- The tread of a small driven wheel that carries a pallet shuttle along steel rails.
- Datum: the wheel's axis and the hub's inner face.
- Hub: aluminium, 91 mm in diameter, 52 mm wide.
- Rail: flat steel head, 50 mm wide, starting at the hub's inner face.
- The axis must run 55 to 59 mm above the rail, so that the vehicle's other wheels hang clear and a 130 mm steel flange on the hub still reaches 6 mm below the rail's top.
- The next wheel's axis is 123.7 mm away.
- Load: 2.2 kN rolling at 1.5 m/s, and up to about 5 kN for a moment while the next wheel crosses an 80 mm gap. It also drives and brakes.
- -30 to 45 degrees C.
- 1,600 a year.

An outside diameter of 115 mm puts the axis 57.5 mm above the rail, inside the allowed band. It lets the flange reach 7.5 mm down and leaves 8.7 mm to the next wheel.

That makes the tread 12 mm thick on the 91 mm hub. It covers the hub's whole 52 mm, because load per width is what wears it. The outer edges are rounded by 3 mm, so that no sharp lip tears at the rail's edges. The 46 mm flat between them lies on the rail's head while the wheel runs in its middle position, and carries 48 N/mm, or 109 N/mm at a gap.

I mould a hard rubber straight onto the hub and bond it there, since the tread must pass driving and braking torque without slipping round. The plain ring needs only a simple mould. Its life under the gap load, and its grip at -30 degrees C, remain to be tested.

The part in FreeCAD (millimetres):

```python
"""Aisle tyre."""

import FreeCAD as App
import Part
from FreeCAD import Vector

AISLE_D = 115
AISLE_HUB_D = 91
AISLE_W = 52
outside = AISLE_D
hub = AISLE_HUB_D
width = AISLE_W

tyre = Part.makeCylinder(outside / 2, width)
tyre = tyre.cut(Part.makeCylinder(hub / 2, width))
rims = [e for e in tyre.Edges
        if isinstance(e.Curve, Part.Circle) and abs(e.Curve.Radius - outside / 2) < 0.01]
tyre = tyre.makeFillet(3, rims)

result = tyre
Part.show(result)
```
